A conical sheet skirt, 3 mm thick, hangs round a steel tube ring of 33.7 mm diameter. We need the piece that links the two, at nine places; 2,700 a year.

Measure from the tube's centreline, with y up along the skirt and z square to it, outward. The skirt's inner face lies at z = 25 mm and curves with a radius of about 0.7 m. Its screw hole, 9 mm, is at y = 30, and its top edge at y = 50. Screws go in from outside; no spanner reaches the inside once the skirt is on. The skirt leans 16° inward toward its top. Guide wheels with upright axles run along the ring's inner side. Measured level and upright, they reach 2 mm outward past the tube's centreline, up to 29 mm above it and 27 mm below.

When the robot pushes feed, its peak thrust of 4.3 kN falls on three of these links, 1.43 kN each, square to the skirt at the hole. Wet dung and feed acid all year.

A flat plate, tangent to the tube and welded to it, fills the space between tube and skirt without a bend. The tube's surface is at z = 16.85, so 8 mm of plate leaves 0.15 mm to the skirt. The gap is needed because the skirt curves: over the tab's half width of 14 mm it comes 0.14 mm closer.

The tab is 28 mm wide and runs from 16 mm below the centreline to 44 mm above, 6 mm under the skirt's edge. It stays outside the wheels' path. As no nut can be held inside, the M8 thread is in the tab itself, and 8 mm of steel gives it a full nut's depth.

The load bends the tab at the tube with 1,430 × 30 = 43 N m. A section of 28 × 8² / 6 = 299 mm³ sees 144 MPa, within S235's yield. The tabs are laser-cut, and galvanised together with the ring after welding. Their holes are cut at 6.8 mm and tapped M8 only after galvanising, as zinc would clog a finished thread; thread-locker on the screw then covers the bare steel.

The model, in CadQuery:

```python
"""Ring tab. z = 0 is the skirt's inner face, 25 mm outward from the tube's centreline; y = 0 lies square to the skirt from that centreline, and y runs up along the skirt."""

import cadquery as cq


def oblong(x0, y0, x1, y1):
    return [(x0, y0), (x1, y0), (x1, y1), (x0, y1)]


TAB_T = 8
TAB_UP = 30
outline = oblong(-14, -16, 14, TAB_UP + 14)
corner = 3
holes = [(0, TAB_UP, 8)]  # drawn at the M8 thread's outer diameter; cut at 6.8
plane = cq.Plane.named("XY", origin=(0, 0, -TAB_T - 0.15))

plate = (
    cq.Workplane(plane)
    .polyline(outline)
    .close()
    .extrude(TAB_T)
    .edges("|Z")
    .fillet(corner)
)
for x, y, d in holes:
    plate = plate.cut(cq.Workplane(plane).moveTo(x, y).circle(d / 2).extrude(TAB_T))

result = plate
```
